This shaft end carries a 200 mm steel feed roller on one side and passes its drive on to a second roll by chain. Distances run along the axis from the machine's middle.

- Roller: end face at 410 mm, with a 90 mm bore 165 mm deep.
- Main bearing: 80 mm bore, 40 mm wide, inboard face at 455 mm.
- Sprocket: 78 mm bore, 150 mm hub centred at 739 mm, with two 22 × 14 keyways 90° apart.
- Outboard bearing: 65 mm bore, 38 mm wide, inboard face at 820 mm.
- Both bearings' outer rings float in their housings, so the shaft must carry the inner rings along both ways.
- A guard stands at 869 mm.
- Chain pull 74 kN, torque 7.2 kN m, up to 5 rev/min, in a hot, dusty place.

Taking the span between bearings as simply supported, the chain bends the shaft with 74 × 264 × 100 / 364 = 5.4 kN m. On 78 mm less the keyways that is about 135 MPa, with torsion on top, so I turn it from 42CrMo4.

The roller end is 90.08 mm over 160 mm, shrunk into the bore. At about 73 MPa of pressure and 0.12 friction it holds near 18 kN m, with no key to weaken it.

The diameters step down outward: a 98 mm collar, 80, 78 and 65 mm. The main bearing therefore slides freely over the sprocket's seat. Each inner ring sits between a shoulder and a circlip groove; the main one leaves 3.5 mm for a square-edged support ring.

Two keyways, 140 mm long and 9 mm deep, share the torque. One key would press on the hub with over 300 MPa. The shaft ends at 866 mm.

The model, in FreeCAD:

```python
"""Chain journal."""

import FreeCAD as App
import Part
from FreeCAD import Vector

X, Y, Z = Vector(1, 0, 0), Vector(0, 1, 0), Vector(0, 0, 1)
CIRCLIP = {30: (28.6, 1.5, 1.6), 40: (37.5, 1.75, 1.85), 50: (47, 2, 2.15), 65: (62, 2.5, 2.65), 80: (76.5, 2.5, 2.65)}  # DIN 471: groove, thickness, groove width
JOURNAL_RING = (80.2, 100, 3.5)  # support ring DIN 988 S 80 x 100
MAIN_KEY = (22, 14, 9)
MAIN_BEARING = (80, 140, 40)
OUTBOARD_BEARING = (65, 120, 38)  # spherical roller bearing 22213: bore, outside, width
FEED_FACE = 820
SHAFT_D, SEAT_RUN, KEY_WAYS = 78, 2, (X, Y)  # a shaft steps down past its bearing seat's run-out, and has two keys in each hub
JOURNAL_D, OUTBOARD_D = (size[0] + 0.02 for size in (MAIN_BEARING, OUTBOARD_BEARING))  # ISO 286 m5
SEAT_D, SEAT_LENGTH, SHRINK, COLLAR_D, FEED_BEARING_X = 90, 160, 0.08, 98, 455
CHAIN_X = 739
KEY_LENGTH = 140
OUTBOARD_X = 816
OUTBOARD_INSET = 4
CLIP_RUN, OUTBOARD_RUN = 12, 8  # a journal runs on so far past its bearing, for the circlip
OUTBOARD_BEARING_X = OUTBOARD_X + OUTBOARD_INSET
SHAFT_END = OUTBOARD_BEARING_X + OUTBOARD_BEARING[2] + OUTBOARD_RUN


def keyway(z, length, width, floor, way=X):
    """A round-ended slot along a shaft, on its +x side or another."""
    centre = way * floor + Z * z
    side = Z.cross(way) * (width / 2)
    straight = Z * ((length - width) / 2)
    tip = Z * (length / 2)
    a, b = centre + side - straight, centre + side + straight
    c, d = centre - side + straight, centre - side - straight
    slot = Part.Wire([
        Part.LineSegment(a, b).toShape(),
        Part.Arc(b, centre + tip, c).toShape(),
        Part.LineSegment(c, d).toShape(),
        Part.Arc(d, centre - tip, a).toShape(),
    ])
    return Part.Face(slot).extrude(way * width)


def main_keyways(z, d=SHAFT_D):
    return [keyway(z, KEY_LENGTH, MAIN_KEY[0], d / 2 - MAIN_KEY[2], way) for way in KEY_WAYS]


def turned(*profile):
    """A piece revolved from its (diameter, z) corners."""
    points = [Vector(d / 2, 0, z) for d, z in profile]
    return Part.Face(Part.makePolygon(points + points[:1])).revolve(Vector(0, 0, 0), Z, 360)


def lead_in(d, z, way, size=1):
    """The two corners of a chamfered shaft end at z; way is 1 at the top end and -1 at the bottom."""
    return [(d, z - way * size), (d - 2 * size, z)][::way]


def groove(d, z, way=1):
    """The corners of a circlip groove that starts at z."""
    floor, _, width = CIRCLIP[round(d)]
    return [(d, z), (floor, z), (floor, z + way * width), (d, z + way * width)][::way]


def clip_groove(shoulder, way=1):
    """The groove behind a main bearing and its support ring."""
    return groove(JOURNAL_D, shoulder + way * (MAIN_BEARING[2] + JOURNAL_RING[2]), way)


def past_bearing(shoulder):
    """A main bearing's seat and the step down behind it."""
    end = shoulder + MAIN_BEARING[2] + CLIP_RUN
    return [(JOURNAL_D, shoulder), *clip_groove(shoulder), (JOURNAL_D, end), (SHAFT_D, end + 2 * SEAT_RUN)]


def outboard_end():
    return [*lead_in(SHAFT_D, OUTBOARD_BEARING_X, 1), (OUTBOARD_D, OUTBOARD_BEARING_X), *groove(OUTBOARD_D, OUTBOARD_BEARING_X + OUTBOARD_BEARING[2]),
            *lead_in(OUTBOARD_D, SHAFT_END, 1), (0, SHAFT_END)]


end = outboard_end()
key_x = CHAIN_X

face = FEED_FACE / 2
stub = turned((0, face - SEAT_LENGTH), *lead_in(SEAT_D + SHRINK, face - SEAT_LENGTH, -1), (SEAT_D + SHRINK, face), (COLLAR_D, face),
              (COLLAR_D, FEED_BEARING_X), *past_bearing(FEED_BEARING_X), *end)
for slot in main_keyways(key_x):
    stub = stub.cut(slot)

result = stub
Part.show(result)
```
